When the dust bin of a floor robot is pulled out, dirt can fall back through its inlet. Something must close the inlet whenever the fan is off.

- Inlet: 64 mm wide and 11.2 mm high, in an upright, flat polycarbonate wall.
- Inside the bin, 14 mm of the wall is free above the opening and 14 mm below it.
- Air and dirt enter through it; the fan makes up to 0.8 kPa. Only a small part of that may be lost here.
- Hair and fluff must not catch on it.
- It is emptied and sometimes rinsed by the owner.
- 100,000 a year.

A hinged door would need pins that collect hair, so I let a thin sheet bend. The flap is plain rubber, 0.5 mm thick, cut on a steel-rule die. A flat part with no holes needs no mould.

It measures 68 x 19.2 mm with 1.5 mm corners. That overlaps the inlet by 2 mm at the sides and below, so it closes against the wall. Above the opening it runs on for 6 mm, and only this band is glued. The rest hangs free on the inside, so air pushes it open and dirt that leans on it pushes it shut.

The thickness follows from the pressure. With rubber of about 5 MPa, 80 Pa, a tenth of the fan's pressure, already bends the lower edge by about 4 mm. A sheet of 1 mm would be eight times as stiff and would hardly open at that pressure. Nothing stands out on the inside for fluff to hang on.

The part in OpenSCAD (millimetres):

```openscad
// Bin flap. Hangs inside the inlet by its upper edge, opens with the air and keeps the dirt in.
// Drawn upside down: y runs downward from the robot's top, so the glued upper band is at the low-y end.

$fn = 96;

PORT_X = 32;
PORT_Z = [37, 48.2];

FLAP_T = 0.5;

module rect(x0, x1, y0, y1, r = 0) {
    offset(r = r)
        translate([x0 + r, y0 + r])
            square([x1 - x0 - 2 * r, y1 - y0 - 2 * r]);
}

linear_extrude(FLAP_T)
    rect(-PORT_X - 2, PORT_X + 2, PORT_Z[0] - 6, PORT_Z[1] + 2, 1.5);
```
